Ten of these pivots go into each robot gripper, 30,000 a year. Each joins a pair of steel link plates and lets them swing on the piece between them.

Measured from the middle of the pivot: the plates are 2.66 mm thick, have 3.00 mm holes, and their inner faces must stand 5.1 mm to either side. Between them is a PTFE-lined bush, 4 mm bore and 10 long; in two places it is a bronze nut 10 wide with a 4.1 mm slot instead. The largest load is 500 N across the pivot, each time the gripper closes hard. The plates must turn with the pivot and keep their distance, with no loose clips that could fall into the customer's product.

The pivot itself can set the distance: its middle is 3.97 mm thick and 10.2 long, and the plates are pressed home against the two shoulders. The ends are 3.02 mm for holes of 3.00, so they grip without clips. They stand 0.3 mm past the plates.

500 N on the bush is 500 / (4 × 10) = 12.5 MPa. Bending is greatest in the middle, about 980 N mm or 160 MPa, and at a shoulder 330 N mm or some 120 MPa. Steel at 40 HRC bears that with ease, and its hardness protects the running surface from wear.

At 30,000 a year the blank is cold-headed from 23MnB4 wire, hardened, and then ground, since both the running fit and the press fit rest on hundredths. Chamfers of 0.3 mm start the ends in their holes.

The part in CadQuery (millimetres):

```python
"""Link pin."""

import cadquery as cq

FIT = 0.03  # off a spigot that slides into its bore
TIGHT = 0.02  # interference of a press fit
PIN_D = 3
LINK_T = 2.66
BUSH_BORE = 4
BUSH_L = 10
LINK_GAP = BUSH_L + 0.2  # between the shoulders of a pin


def make_link_pin():
    """The links are pressed home against its shoulders."""
    d, end = BUSH_BORE - FIT, LINK_GAP / 2 + LINK_T + 0.3
    shoulders = cq.Workplane("XY").cylinder(LINK_GAP, d / 2)
    return (
        cq.Workplane("XY")
        .cylinder(2 * end, (PIN_D + TIGHT) / 2)
        .edges("%CIRCLE")
        .chamfer(0.3)
        .union(shoulders)
    )


result = make_link_pin()
```
